Twelve of these sit in each servo motor, 600,000 a year, one on the rear end of every stator tooth, where they guide the coil's end turns and hold its two terminals. The tooth is 2.8 mm wide between 11.3 and 15.4 mm from the motor's axis, and its end face carries two pegs, 1 mm across and 0.25 mm high, at 12 and 15.8 mm; the terminals are 0.6 mm pins, 5 mm long, at 16 mm and 1.4 mm to each side, which must pass a 1 mm circuit board lying 4.5 mm above the tooth. The housing's bore has a radius of 17.5 mm, the wire is 0.4 mm and pulls tight round the tooth, the pins are soldered, and the winding runs at about 117 °C.

Soldering heat on the pins and 117 °C in service call for a stiff, heat-resistant plastic: flame-retardant PBT with 30 % glass, moulded round the pins.

A saddle 1.2 mm high covers the tooth's end, and its 0.4 mm edge radii spare the wire. Walls 3.6 mm high keep the turns between tip and yoke. That leaves 0.9 mm under the board for the wire ends wrapped on the pins.

The pins stand 1.8 mm deep in the outer wall and project 3.2 mm, so 1.3 mm remains above the board for solder. On the coil's side they have slightly less than 0.3 mm of plastic, the thinnest place in the part.

Two pits, 0.1 mm wider and deeper than the pegs, locate the insulator without lifting it off the tooth. The outer wall ends at 16.85 mm radius, which leaves 0.65 mm to the housing for a gate mark. The walls have 0.5° of draft from a parting line at the tooth face.

CAD program (CadQuery, mm):

```python
"""Rear insulator. Sits on the last sheet's pegs, and is moulded round its coil's two terminal pins."""

import math

import cadquery as cq

TOOTH_W = 2.8
TIP_AT = 11.3  # along a tooth: the back of its tip
YOKE_AT = 15.4  # and its root
DIMPLE_D, DIMPLE_H = 1, 0.25  # half-sheared: the die presses each sheet's pegs into the pits of the last
DIMPLES_AT = (12, 15.8)
DIMPLE_PLAY = 0.1  # of the end insulators
SADDLE_H, SADDLE_R = 1.2, 0.4
WALL_H = 3.6  # of the end insulators
INNER_WALL_T, INNER_WALL_W = 0.8, 4.6
OUTER_WALL_R, OUTER_WALL_W = 16.85, 6
INSULATOR_DRAFT = 0.5
PIN_D = 0.6
PIN_DEEP = 1.8
PIN_AT, PIN_SIDE = 16, 1.4
STATOR_DIMPLES = [(at, 0) for at in DIMPLES_AT]


def outer_wall_sketch():
    side = OUTER_WALL_W / 2
    corner = math.sqrt(OUTER_WALL_R**2 - side**2)
    return (
        cq.Workplane("XY")
        .moveTo(YOKE_AT, -side)
        .lineTo(corner, -side)
        .threePointArc((OUTER_WALL_R, 0), (corner, side))
        .lineTo(YOKE_AT, side)
        .close()
    )


def insulator_body():
    """Saddle and walls on the end of the tooth that lies on +x."""
    saddle = (
        cq.Workplane("YZ")
        .workplane(offset=TIP_AT - INNER_WALL_T / 2)
        .center(0, SADDLE_H / 2)
        .rect(TOOTH_W, SADDLE_H)
        .extrude(YOKE_AT - TIP_AT + INNER_WALL_T)
        .edges("|X and >Z")
        .fillet(SADDLE_R)
    )
    inner_wall = (
        cq.Workplane("XY")
        .center(TIP_AT - INNER_WALL_T / 2, 0)
        .rect(INNER_WALL_T, INNER_WALL_W)
        .extrude(WALL_H, taper=INSULATOR_DRAFT)
    )
    outer_wall = outer_wall_sketch().extrude(WALL_H, taper=INSULATOR_DRAFT)
    return saddle.union(inner_wall).union(outer_wall)


dimples = (
    cq.Workplane("XY")
    .pushPoints(STATOR_DIMPLES)
    .circle((DIMPLE_D + DIMPLE_PLAY) / 2)
    .extrude(DIMPLE_H + DIMPLE_PLAY)
)
pins = (
    cq.Workplane("XY", origin=(0, 0, WALL_H))
    .pushPoints([(PIN_AT, PIN_SIDE), (PIN_AT, -PIN_SIDE)])
    .circle(PIN_D / 2)
    .extrude(-PIN_DEEP)
)

result = insulator_body().cut(dimples).cut(pins)
```
